A tether pulls outward with up to 600 N on a metal grip that passes through the skin of a flooded aluminium shell. This piece is the aft half of the split block inside that passes the pull to the shell. Take as datum the point where the grip's axis crosses the skin, with x forward along the hull and z outward. The shell is 165.1 mm outside and 158.75 mm inside, with two M4 countersunk holes at x -19, 5 degrees to each side round the hull. The grip's stem is 18 mm in diameter, and its 26 mm flange bears on the block at z -18. The forward half starts at x 0.75 and takes two M4 bolts along x at y ±15, z -11.5, put in from aft. A tail ring fills the shell beyond x -38, and the head of one of its M4 screws stands 4 mm forward of it, at y 15.2, z -12. It works in sea water; one a year is needed.

The pull should press the block against the shell, not hang on screws. So its outer face is curved to the shell's inside radius of 79.4 mm, and the flange pulls it straight onto the wall. The two halves together give the flange about 264 mm² of seat, and 600 / 264 = 2.3 MPa is easy for nylon. PA12 also keeps the grip from rubbing on the anodised shell.

The block is 42 mm wide, and it reaches from x -29 to -0.75. That leaves 9 mm to the tail ring and a 1.5 mm gap between the halves, so the bolts can close them on the stem. Behind the bolt at y 15, its own 4 mm head and that of the ring's screw leave 1 mm of the 9, so the block can't grow aft. The bolts run through 4.5 mm holes, one each side of the 18 mm bore.

Two 5 mm holes in the curved face take M4 inserts for the shell's screws, which locate the block and hold it when the tether is slack. Printing in powder gives the curve and the half bore with no tooling.

The part in FreeCAD (millimetres):

```python
"""Tether clamp."""

import math
import FreeCAD as App
import Part
from FreeCAD import Vector

HULL_D = 165.1
HULL_WALL = 3.175
HULL_R = HULL_D / 2
INNER_R = HULL_R - HULL_WALL
FIT = 0.1
CLEAR = {3: 3.4, 4: 4.5, 5: 5.5, 6: 6.6}
BOOT_X = 154
GRIP_D = 18
CLAMP_L = 29
CLAMP_W = 42
CLAMP_DEPTH = 18
CLAMP_GAP = 1.5
CLAMP_BOLT_Y, CLAMP_BOLT_DEPTH, CLAMP_SCREW_X, CLAMP_SCREW_SPREAD = 15, 11.5, 135, 5
SIDES = (1, -1)


def radial(x, angle, r=HULL_R):
    """A place on the hull's skin, and the direction pointing outward."""
    out = Vector(0, math.sin(math.radians(angle)), math.cos(math.radians(angle)))
    return Vector(x, 0, 0) + out * r, out


def drilled(place, out, d, depth, lead=0.0):
    """A hole down from a place, begun lead above it."""
    return Part.makeCylinder(d / 2, depth + lead, place - out * depth, out)


CLAMP_BOLTS = [(s * CLAMP_BOLT_Y, -CLAMP_BOLT_DEPTH) for s in SIDES]
CLAMP_INSERTS = [radial(CLAMP_SCREW_X - BOOT_X, s * CLAMP_SCREW_SPREAD, INNER_R - FIT) for s in SIDES]


def clamp_half(x0, x1):
    """z = 0 on the skin, where the lead comes in along z."""
    y = CLAMP_W / 2
    edge_z = math.sqrt(INNER_R**2 - y**2) - HULL_R
    left_top = Vector(x0, -y, edge_z)
    right_top = Vector(x0, y, edge_z)
    crown = Vector(x0, 0, INNER_R - HULL_R)
    sides = Part.makePolygon([
        right_top,
        Vector(x0, y, -CLAMP_DEPTH),
        Vector(x0, -y, -CLAMP_DEPTH),
        left_top,
    ])
    arc = Part.Arc(left_top, crown, right_top).toShape()
    profile = Part.Face(Part.Wire(sides.Edges + [arc]))
    half = profile.extrude(Vector(x1 - x0, 0, 0))

    grip = Part.makeCylinder(GRIP_D / 2, CLAMP_DEPTH, Vector(0, 0, -CLAMP_DEPTH))
    bolts = [drilled(Vector(x1, y, z), Vector(1, 0, 0), CLEAR[4], x1 - x0) for y, z in CLAMP_BOLTS]
    return half.cut([grip] + bolts)


clamp = clamp_half(-CLAMP_L, -CLAMP_GAP / 2)
clamp = clamp.cut([drilled(place - Vector(0, 0, HULL_R), out, 5, 8, 1) for place, out in CLAMP_INSERTS])

result = clamp
Part.show(result)
```
